- Skirt round a robotic mower's nose and front flanks. It meets obstacles (80 N aft at the nose), keeps toes from the blade and carries the charging contacts. 8,000 a year, outdoors.
- Datum: ground under mid-axle; y aft, z up; mm.
- Hood above: rim at z 119.5 at y −124, falling 5° forward. Six bosses for 4.2 mm screws end at (±168, −152, 144), (±150, −232, 137), (±99, −317, 140). Its wheel arches come down to z 35 round the skirt's rear ends: a cross wall behind, its front at y −124 by the rim and −122 at the bottom, and a side plate outside, its inner face at x ±197 by the rim and ±199 at the bottom.
- Blade: Ø250 at (0, −115), 25 to 60 high. Grass must enter from the sides; guard them down to z 40 from y −280 to −126.
- Caster sweeps radius 57 round (0, −304), up to z 76.
- Contact plates: 57 × 16, curved to radius 100, centred at (±101.8, −364.4, 80), facing 34° outward, each with two 6.3 × 0.8 tabs pointing inward. A 2.2 mm lead serves each.

Grass has to get in where toes must not, so each flank carries a comb. Nine teeth hang 23 mm below the edge, to between z 35 and 38. They are 8.5 mm wide at the root and leave gaps of about 6 mm there. A rib backs each tooth, 2.2 mm thick at the edge, and runs up the wall to the ledge, where its draft has brought it to 3.1 mm. That is more than the wall, and even 2.2 mm is over the usual limit of 60% of it, 1.8 mm, so expect sink marks on the plain face ahead of the louvres and below them. A grained face would show them less. Behind the comb, a plain wall goes down just as far.

ASA suits the weather, and the skirt is moulded with a 3 mm wall. A ledge turns inward under the hood's rim and stiffens the long curve. Six hollow posts rise from it to the hood's bosses, with the screws driven up from below.

At each front corner a pod frames a contact plate and leaves it 0.5 mm proud, so the dock touches metal first. Two slots pass the plate's tabs, and a keyhole in the ledge holds each lead. Slides form the two frames. Sunk, louvred fields decorate the flanks.

The part in build123d (millimetres):

```python
"""Bumper."""

import math
from itertools import accumulate
from build123d import *

SIDES = (1, -1)
UP = (0, 0, 1)
DOWN = (0, 0, -1)
WALL = 3
DRAFT = 1
RIM_AT, RIM_SLOPE = (-124, 119.5), 5  # the hood's rim, on which the bumper lies
BUMPER_SCREWS = [(168, -152, 144), (150, -232, 137), (99, -317, 140)]  # x, y and the foot of the hood's boss
CLEAR = 4.6
BUMPER_PLAN = [(0, -380), (40, -378), (72, -371.5), (101, -356.5), (127, -330), (154, -286), (177, -233), (190.5, -175), (195.5, -122), (196.5, -100)]  # at z = BUMPER_AT
BUMPER_AT, BUMPER_LEAN, BUMPER_LEDGE, BUMPER_END = 97, 3, 19, -125.5
BUMPER_EDGE = ((-385, 63), (-120, 57))  # its lower edge, seen from the side
BUMPER_BEAD = (2.2, 5, -256)  # how proud, how high, where it ends
POD = dict(ends=((67, -375), (129, -331)), proud=4, bead=0.8)
TEETH, TEETH_Y, TOOTH_W, TOOTH_LONG = 9, (-169, -279), 8.5, 23
COMB_WALL = -160  # aft of this y, behind the comb, a plain wall runs down as low as the teeth
TOOTH_RIB = (2.2, 10)  # behind each tooth: thickness, and depth from the face
VENT = dict(front=-231, rear=-128, depth=3.6, height=24, louvres=8)
PLATE = dict(at=(101.8, -364.4, 80), turn=34, proud=0.5, chord=57, height=16, radius=100, corner=2.5, t=0.8, bend=1, tab=(6.3, 15))  # the tabs take 6.3 x 0.8 push-on lugs
PLATE_LAND = 5  # flat between the curve and each tab
LEAD_EYE = (54, -349)  # each charge lead snaps into a keyhole of the ledge
CHARGE_LEAD = 2.2


def polar(r, angle):
    return r * math.cos(math.radians(angle)), r * math.sin(math.radians(angle))


def tan(angle):
    return math.tan(math.radians(angle))


def both(shape):
    """A shape on the left, and its mirror image on the right."""
    return [shape, shape.mirror(Plane.YZ)]


def prism(plane, points, start, end):
    """The polygon on that plane, from start to end along its normal."""
    return Solid.extrude(Face(Wire.make_polygon([plane.from_local_coords((u, v, start)) for u, v in points])), plane.z_dir * (end - start))


def block(x0, x1, y0, y1, z0, z1):
    return Solid.make_box(x1 - x0, y1 - y0, z1 - z0, Plane((x0, y0, z0)))


def peg(at, way, d, length, draft=0):
    """A round boss or core pin, d across where it starts; it narrows by its draft, or widens if that is negative."""
    plane = Plane(origin=at, z_dir=way)
    return Solid.make_cone(d / 2, d / 2 - length * tan(draft), length, plane) if draft else Solid.make_cylinder(d / 2, length, plane)


def rounded(points, radius, by=0):
    """The polygon with round corners, set in by so much."""
    wire = Wire.make_polygon([(x, y, 0) for x, y in points])
    if Face(wire).normal_at().Z < 0:
        wire = Wire.make_polygon([(x, y, 0) for x, y in points[::-1]])
    face = Face(wire.offset_2d(-by, kind=Kind.INTERSECTION) if by else wire)
    return face.fillet_2d(max(radius - by, 0.6), face.vertices())


def rounded_box(x0, x1, y0, y1, radius, by=0):
    return rounded([(x0, y0), (x1, y0), (x1, y1), (x0, y1)], radius, by)


def tapered(face, z0, z1, draft=DRAFT):
    """The plan at the height z0, drawn up or down to z1 as it narrows by its draft."""
    way = Vector(0, 0, z1 - z0)
    face = face.moved(Pos(0, 0, z0))
    return Solid.extrude_taper(face if face.normal_at().dot(way) > 0 else -face, way, draft)


def closed(curve, *corners):
    """The curve, closed by straight lines through the corners."""
    path = [curve @ 1, *corners, curve @ 0]
    return Wire([curve, *(Edge.make_line(a, b) for a, b in zip(path, path[1:]))])


def steps(points):
    return [0, *accumulate(math.dist(a, b) for a, b in zip(points, points[1:]))]


def inset(points, by, parameters=None):
    """The points of a plane curve, moved to its left."""
    parameters = parameters or steps(points)
    curve = Edge.make_spline([Vector(*p) for p in points], parameters=parameters).geom_adaptor()
    ways = [Vector(curve.DN(t, 1)).normalized() for t in parameters]
    return [(u - by * way.Y, v + by * way.X) for (u, v), way in zip(points, ways)]


def rim_z(y):
    return RIM_AT[1] + (y - RIM_AT[0]) * tan(RIM_SLOPE)


def bumper_line(out, z=BUMPER_AT):
    """The bumper's face in plan, right end to left end, so far outside it at the height z."""
    half = BUMPER_PLAN
    points = [(-x, y) for x, y in half[:0:-1]] + half
    return inset(points, -(out + (BUMPER_AT - z) * tan(BUMPER_LEAN))), steps(points)


def edge_z(y):
    (y0, z0), (y1, z1) = BUMPER_EDGE
    return z0 + (z1 - z0) * (y - y0) / (y1 - y0)


def skirt(*levels):
    """A solid inside the bumper's face. Each level is (how far outside the face, rim_z or edge_z, how far above that)."""
    sections = []
    for out, line, above in levels:
        points, parameters = bumper_line(out, line(-300) + above)
        ends = [Vector(x, y, line(y) + above) for x, y in points]
        sections.append(closed(Edge.make_spline(ends, parameters=parameters)))
    return Solid.make_loft(sections, ruled=True)


def on_bumper(y, z, out=0):
    """A plane on the left flank of the bumper: its x runs aft, its y is up, its normal points outward."""
    points, parameters = bumper_line(out, z)
    line = Edge.make_spline([Vector(x, v, z) for x, v in points], parameters=parameters)
    low, high = 0.5, 1.0
    for _ in range(20):
        middle = (low + high) / 2
        low, high = (middle, high) if (line @ middle).Y < y else (low, middle)
    return Plane(origin=line @ low, x_dir=line % low, z_dir=(line % low).cross(Vector(0, 0, 1)))


def bumper_room(out):
    """All that lies inside the bumper's face, so far outside it."""
    return skirt((out, edge_z, -30), (out, rim_z, 10))


def pod_zone(by):
    """The corner of the bumper that the left charging pod takes."""
    (x0, y0), (x1, y1) = POD["ends"]
    return tapered(rounded([(x0 - 14, y0 - 22), (x1 + 22, y0 - 22), (x1 + 22, y1 - 2), (x1 - 13, y1 + 3), (x0 + 7, y0 + 16)], 1, by), 45, 115, 2.5)


def plate_plane(side=1):
    """The middle of a charging plate's face; the normal points outward, y is up."""
    x, y, z = PLATE["at"]
    c, s = polar(1, PLATE["turn"])
    return Plane(origin=(side * x, y, z), x_dir=(c, side * s, 0), z_dir=(side * s, -c, 0))


def plate_shell(r_out, r_in, border, draft=0):
    """A piece of the shell round the left plate's curve, a border larger than the plate."""
    # its sides run forward, the way that the mould's slide leaves
    at, r, half_w, half_h = plate_plane(), PLATE["radius"], PLATE["chord"] / 2, PLATE["height"] / 2
    inner, outer = (at.from_local_coords((u, 0, -half_w**2 / (2 * r))) for u in (-half_w, half_w))
    plan = rounded_box(inner.X - border - 0.4, outer.X + 0.6 * border + 0.8, inner.Z - half_h - border, inner.Z + half_h + border, PLATE["corner"] + border)
    plug = Plane.XZ.location * tapered(plan, -outer.Y - 10, 395, draft)
    centre = at.from_local_coords((0, -30, -r))
    return (plug & peg(centre, UP, 2 * (r + r_out), 60)).cut(peg(centre, UP, 2 * (r + r_in), 60))


def bumper_form(w):
    """The bumper as a solid, w under its skin."""
    below = -5 * bool(w)
    band = skirt((-w, edge_z, below), (-w, rim_z, -3 - w * 0.6), (-4 - w * 0.5, rim_z, -w))
    pod = skirt((POD["proud"] - w, edge_z, below), (POD["proud"] - w, rim_z, -4 - w * 0.6), (-2 - w * 0.5, rim_z, -w)) & pod_zone(w)
    front, rear, deep = VENT["front"], VENT["rear"], VENT["height"]
    side = [(front - 4 - w, rim_z(front) + 5), (front + 2 - w * 0.8, rim_z(front) - deep - w), (rear + 30, rim_z(rear + 30) - deep - w), (rear + 30, rim_z(rear) + 9)]
    vent = Solid.extrude(Plane.YZ.offset(150) * rounded(side, 5 + w), (70, 0, 0)).cut(bumper_room(-VENT["depth"] - w * 0.8))
    return band.fuse(*both(pod)).cut(*both(vent))


def tooth_y(k):
    return TEETH_Y[0] + (TEETH_Y[1] - TEETH_Y[0]) * k / (TEETH - 1)


def comb_tooth(k):
    """A tooth of the left comb; it runs out up the wall. The foremost has a slanted nose."""
    y = tooth_y(k)
    low, nose, half = edge_z(y), 11 * (k == TEETH - 1), TOOTH_W / 2
    at = on_bumper(y, low)
    rows = [(-TOOTH_LONG, half - 1.6, 0, -1.4, -3.2), (2 - TOOTH_LONG, half - 0.6, 0.4 * bool(nose), -0.9, -3.45), (0, half, nose, -0.5, -3.7), (21, half + 0.3, nose, -2.2, -3.92)]
    return Solid.make_loft([Wire.make_polygon([at.from_local_coords(p) for p in ((-h - n, z, a), (h, z, a), (h, z, b), (-h - n, z, b))]) for z, h, n, a, b in rows], ruled=True)


def tooth_rib(k):
    """The rib behind a tooth of the left comb: its part under the bumper's edge, and the part that runs up the wall to the ledge."""
    (thick, deep), y = TOOTH_RIB, tooth_y(k)
    at, half, top = on_bumper(y, edge_z(y)), thick / 2, rim_z(y) - edge_z(y)
    return [Solid.make_loft([Wire.make_polygon([at.from_local_coords(p) for p in ((-h, z, -2), (h, z, -2), (h, z, -b), (-h, z, -b))]) for z, h, b in rows], ruled=True)
            for rows in (((3 - TOOTH_LONG, half - 0.3, 3.6), (0.5, half - 0.05, deep - 0.1)), ((-7, half - 0.07, deep - 0.07), (top, half + 0.5, deep + 0.6)))]


def comb_wall():
    """The wall behind each comb, as low as the teeth."""
    outer, inner = (skirt((low, edge_z, -TOOTH_LONG - more), (high, edge_z, 0), (top, edge_z, 4 + more)) for low, high, top, more in ((-2.1, -0.4, -1, 0), (-4, -2.95, -2.5, 1)))
    return outer.cut(inner) & prism(Plane.YZ, [(COMB_WALL - 0.4, 70), (COMB_WALL + 0.4, 25), (BUMPER_END + 0.4, 25), (BUMPER_END + 1.1, 70)], -250, 250)


def louvre(k):
    """A slat of the left vent: a wedge that rises toward the tail."""
    pitch = (VENT["rear"] - VENT["front"] - 8) / VENT["louvres"]
    y = VENT["front"] + 2 + pitch * (k + 0.5)
    sections = []
    for z, grow in ((rim_z(y) - VENT["height"] - 1.5, 0.3), (rim_z(y) - 4, 0)):
        at = on_bumper(y, z, -VENT["depth"])
        sections.append(Wire.make_polygon([at.from_local_coords(p) for p in ((-5, 0, -1), (5 + grow, 0, -1), (4.2 + grow, 0, 1.9), (3.2, 0, 1.9))]))
    return Solid.make_loft(sections, ruled=True)


def plate_line():
    """The charging plate's face in section, from its middle: end of the curve, start and end of the bend, tip of the tab; and the curve's half angle."""
    r, bend = PLATE["radius"], PLATE["bend"] + PLATE["t"]
    angle = math.degrees(math.asin((PLATE["chord"] / 2 - 4) / r))
    way = Vector(*polar(1, -angle))
    curve_end = Vector(*polar(r, 90 - angle)) - Vector(0, r)
    bend_start = curve_end + way * PLATE_LAND
    bend_end = bend_start + Vector(way.Y, -way.X) * bend + Vector(bend, 0)
    return curve_end, bend_start, bend_end, bend_end - Vector(0, PLATE["tab"][1]), angle


def tab_x():
    return plate_line()[2].X - PLATE["t"] / 2


proud, high, end = BUMPER_BEAD
bead = lambda out, proud: skirt((out + proud, edge_z, 0), (out + proud, edge_z, high - 2), (out - 0.5, edge_z, high + 1))
ahead = prism(Plane.YZ, [(-420, 40), (end + 12, 40), (end - 6, 80), (-420, 80)], -220, 220)
towers = [peg((x, y, rim_z(y) - 2), UP, 15, z - rim_z(y) + 2, 1.5) for x, y, z in BUMPER_SCREWS]
lobes = [peg((x, y, 80), UP, 30, 50) for x, y, _ in BUMPER_SCREWS] + [peg((LEAD_EYE[0], LEAD_EYE[1] - 4, 80), UP, 16, 50)]
low_ribs, high_ribs = ([copy for rib in ribs for copy in both(rib)] for ribs in zip(*map(tooth_rib, range(TEETH))))
with BuildPart() as bumper:
    add(bumper_form(0))
    add([bead(0, proud) & ahead, *both(bead(POD["proud"], POD["bead"]) & pod_zone(-1))])
    add(both(plate_shell(-PLATE["proud"], -5.5, 4.8, 1)))
    add(bumper_form(WALL).cut(*high_ribs), mode=Mode.SUBTRACT)
    add(bumper_room(-BUMPER_LEDGE).cut(*(copy for lobe in lobes for copy in both(lobe))), mode=Mode.SUBTRACT)
    add([copy for k in range(TEETH) for copy in both(comb_tooth(k))])
    add(low_ribs)
    add(comb_wall())
    add([copy for k in range(VENT["louvres"]) for copy in both(louvre(k))])
    add([copy for post in towers for copy in both(post)])
    add(prism(Plane.YZ, [(BUMPER_END, 130), (BUMPER_END + 1.6, 52), (0, 52), (0, 130)], -250, 250), mode=Mode.SUBTRACT)
    holes = [peg((x, y, rim_z(y) - 5), UP, 10.4, z - rim_z(y) + 5 - WALL, 1).fuse(peg((x, y, z), DOWN, CLEAR, 5)) for x, y, z in BUMPER_SCREWS]
    x, y = LEAD_EYE
    holes += [peg((x, y, 90), UP, CHARGE_LEAD + 0.6, 20).fuse(block(x - 0.4 * CHARGE_LEAD, x + 0.4 * CHARGE_LEAD, y, y + 6, 90, 110))]
    # each plate stands proud of its frame, and its tabs pass through two slots
    holes += [plate_shell(3, -PLATE["t"] - 0.05, 0.5)]
    tabs = [plate_plane().from_local_coords((side * tab_x(), 0, -7.6)) for side in SIDES]
    holes += [Plane.XZ.location * tapered(rounded_box(x - 4.6, x + 2.9, z - 3.9, z + 3.9, 0.6), 10 - y, -y - 6.8) for x, y, z in tabs]
    for hole in holes:
        add(both(hole), mode=Mode.SUBTRACT)

result = bumper.part
```
